- Closes the end of a motor housing on a turntable's arm, against dust and fingers. It comes off for service.
- Datum: the housing's end face, z = 0, z outward along the axis.
- Housing: a round lip, 335.4 mm outside and 22 high, stands on the face. It has six M4 threads, pointing outward, at z = 11 and at 30°, 90° and so on. The housing's own outside is 344 mm, and the cover should run on flush with it.
- Inside: motor, sensor and cables reach z = 122.5 within a 300 mm circle. Some of them turn, so nothing may touch them.
- Room: the face is 432 mm from the table's vertical axis, about which it all swings at 300 deg/s. The cover must stay within 650 mm of that axis.
- Painted, indoors; people stand near.
- 48 a year.

This is a plain round cup, and 48 a year is too few for a drawing die. Spinning needs only a former, so the cover is spun from 5052 sheet, drilled and painted.

The wall is 4 mm. With 344 mm outside, that leaves a 336 mm bore, which slides over the lip with 0.3 mm to spare all round. It also takes the countersinks of the six M4 screws, so nothing sticks out while the arm swings past people.

At 128 mm long, the end's inner face is at z = 124, 1.5 mm beyond the highest cable. The outer edge is rounded to 18 mm and the inner to 14: the sheet flows round it in spinning, and no sharp rim faces outward. The rounding starts outside the 300 mm circle, so it takes no room from the contents.

The edge swings at √(542² + 154²) + 18 = 581 mm from the vertical axis, within the 650 allowed.

The model, in CadQuery:

```python
"""Pitch cover."""

import cadquery as cq

PITCH_D = 344
PITCH_COVER_L = 128
COVER_T = 4
COVER_EDGE = 18
COVER_SCREWS = 6
LIP_H = 22
SCREW = 4
SCREW_CLEARANCE = 4.5
COUNTERSINK = 2.24  # ISO 10642: head diameter over thread

diameter = PITCH_D
length = PITCH_COVER_L

r = diameter / 2
cover = (
    cq.Workplane("XZ")
    .moveTo(r - COVER_T, 0)
    .lineTo(r, 0)
    .lineTo(r, length - COVER_EDGE)
    .tangentArcPoint((r - COVER_EDGE, length), relative=False)
    .lineTo(0, length)
    .lineTo(0, length - COVER_T)
    .lineTo(r - COVER_EDGE, length - COVER_T)
    .tangentArcPoint((r - COVER_T, length - COVER_EDGE), relative=False)
    .close()
    .revolve(360, (0, 0), (0, 1))
)

# Countersunk screw holes through the lip
full = SCREW_CLEARANCE / 2
sink = COUNTERSINK * SCREW / 2 + 0.1
screw_hole = (
    cq.Workplane("XY", origin=(0, 0, LIP_H / 2))
    .polyline([
        (r + 1, 0),
        (r + 1, sink),
        (r, sink),
        (r + full - sink, full),
        (r - COVER_T - 1, full),
        (r - COVER_T - 1, 0),
    ])
    .close()
    .revolve(360, (0, 0), (1, 0))
)
for k in range(COVER_SCREWS):
    cover = cover.cut(screw_hole.rotate((0, 0, 0), (0, 0, 1), 30 + 360 * k / COVER_SCREWS))

result = cover
```
